A robot's pointing arm is a hollow blade in two halves. This is the half that faces the torso.

Datum: shoulder axis, horizontal; distances out from the robot's centre line.
- Torso skin reaches 164. The arm swings past it from 20° back to 90° forward.
- A 12 mm shaft enters along the axis. On it sits a flange, 34 across, whose torso-side face is at 171.5. Its M5 set screw, at 182, is tightened from above.
- The other half meets yours on a plane that crosses the axis at 196 and leans outward 9.5° going down. Down the blade from the axis, its rim is 100 broad at 70, 94 at 150, 72 at 260, 48 at 350, and ends at about 450. At the axis it is 91 broad; up the blade from there, 80 at 16, 59 at 35, and it ends at about 54.

A 20 N tug at the tip puts 9 N m into the shoulder, shared by both halves and a core between them. Seen and touched by visitors. 240 a year.

As the arm swings, the side near the torso must keep its distance. I cut the rounded form with a flat square to the shoulder axis, 169.5 mm out. It turns in its own plane, so 5.5 mm remains to the widest part of the torso at every angle.

The flat's inside is also the seat for the flange. With a 2 mm wall it lies at 171.5 mm, where the flange is bonded on.

Vacuum forming in ABS gives a light, smooth skin from a simple former, and the open side of the half is where it comes off. The rim is skimmed to the joint plane, less half of a 0.1 mm glue line.

Two holes are drilled in a jig: 13 mm for the shaft, and 6 mm in the top for the set screw's key. The shape is symmetrical fore and aft, so one former serves both arms.

The part in build123d (millimetres):

```python
"""Inner blade."""

import functools
import math
from build123d import *

ARM_WALL = 2
DRAFT = 3
BOND = 0.1
SHOULDER_Z, ARM_X, ARM_SPLAY, ARM_FACE = 1120, 196, 9.5, 169.5
ARM_ROWS = [(52, 3, 1.5, 1.5), (47, 14, 5, 7), (35, 27, 11, 17), (16, 38, 18, 26), (-10, 45, 23, 29), (-70, 48, 29, 28), (-150, 45, 30, 22), (-260, 34, 24, 14), (-350, 22, 15, 7), (-415, 11, 7, 3.5), (-442, 5, 3, 2), (-450, 2, 1, 1)]
FLANGE_X = ARM_FACE + ARM_WALL
FLANGE_GRUB = 182
CUT = Mode.SUBTRACT


def on(point, way, across=None):
    """A place whose z points along way."""
    return Plane(point, x_dir=across, z_dir=way).location


def block(x0, x1, y0, y1, z0, z1):
    return Solid.make_box(x1 - x0, y1 - y0, z1 - z0, Plane((x0, y0, z0)))


def even(rows, count):
    """Rows at even steps, on curves that pass through the given ones and never overshoot them."""
    steps = [math.dist(a[:3], b[:3]) ** 0.6 for a, b in zip(rows, rows[1:])]
    rates = [[(v - u) / h for u, v in zip(a, b)] for a, b, h in zip(rows, rows[1:], steps)]
    slopes = [rates[0], *([2 * p * q / (p + q) if p * q > 0 else 0 for p, q in zip(a, b)] for a, b in zip(rates, rates[1:])), rates[-1]]
    out = []
    for i in range(count):
        s, k = i * sum(steps) / (count - 1), 0
        while k < len(steps) - 1 and s > steps[k]:
            s, k = s - steps[k], k + 1
        t, h = s / steps[k], steps[k]
        out.append([(1 + 2 * t) * (1 - t) ** 2 * a + t * (1 - t) ** 2 * h * p + t * t * (3 - 2 * t) * b + t * t * (t - 1) * h * q for a, b, p, q in zip(rows[k], rows[k + 1], slopes[k], slopes[k + 1])])
    return out


def neighbours(rows):
    return [(rows[max(k - 1, 0)], row, rows[min(k + 1, len(rows) - 1)]) for k, row in enumerate(rows)]


def half_oval(half, depth, n, angle):
    """A point of half an oval of fullness n; its flanks lean by the draft, and run on past the parting."""
    c, s = math.cos(angle), math.sin(angle)
    r = (abs(c) ** n + max(s, 0) ** n) ** (-1 / n)
    return half * r * c - depth * r * s * c * math.tan(math.radians(DRAFT)), depth * r * s


ARM = Pos(ARM_X, 0, SHOULDER_Z) * Rot(0, -ARM_SPLAY, 0)


@functools.cache
def arm_body(side, skin=0):
    """The former of the outer (1) or inner (-1) half of a blade, with a skin on it; the parting is x = 0, the shoulder z = 0."""
    def point(row, angle):
        y, x = half_oval(*row[1:], 2, angle)
        return Vector(side * x, y, row[0])

    sections, skirt, flare = [], Vector(-side * (8 - skin), 0, 0), Vector(0, 1, 0)
    for before, row, after in neighbours(even([(z, half, out if side > 0 else inner) for z, half, out, inner in ARM_ROWS], 24)):
        run = after[0] - before[0]
        taper = (after[1] + after[2] - before[1] - before[2]) / 2 / run
        shift, points = -skin * taper / math.hypot(1, taper), []
        for a in (i * math.pi / 12 for i in range(13)):
            out = (point(row, a + 0.01) - point(row, a - 0.01)).cross(Vector(0, 0, -side)).normalized()
            slope = (point(after, a) - point(before, a)).dot(out) / run
            points.append(point(row, a) + out * (skin * math.hypot(1, slope) + slope * shift) + Vector(0, 0, shift))
        rim = [points[-1], points[-1] + skirt - flare, points[0] + skirt + flare, points[0]]
        sections.append(Wire([Edge.make_spline(points, parameters=list(range(13))), *(Edge.make_line(p, q) for p, q in zip(rim, rim[1:]))]))
    body = Solid.make_loft(sections)
    return body if side > 0 else body - ARM.inverse() * block(100, FLANGE_X - skin, -80, 80, 1000, 1200)


def drills(holes, length):
    return [at * Solid.make_cylinder(d / 2, length, Plane.XY.offset(-length / 2)) for at, d in holes]


def arm_half(side):
    with BuildPart() as half:
        add(arm_body(side, ARM_WALL))
        split(bisect_by=Plane.YZ.offset(side * BOND / 2), keep=Keep.TOP if side > 0 else Keep.BOTTOM)
        add(arm_body(side), mode=CUT)
    return half.part


ARM_HOLES = [(ARM.inverse() * on((ARM_FACE, 0, SHOULDER_Z), (-1, 0, 0)), 13), (ARM.inverse() * on((FLANGE_GRUB, 0, SHOULDER_Z + 48), (0, 0, 1)), 6)]

with BuildPart() as half:
    add(arm_half(-1))
    add(drills(ARM_HOLES, 24), mode=CUT)

result = half.part
```
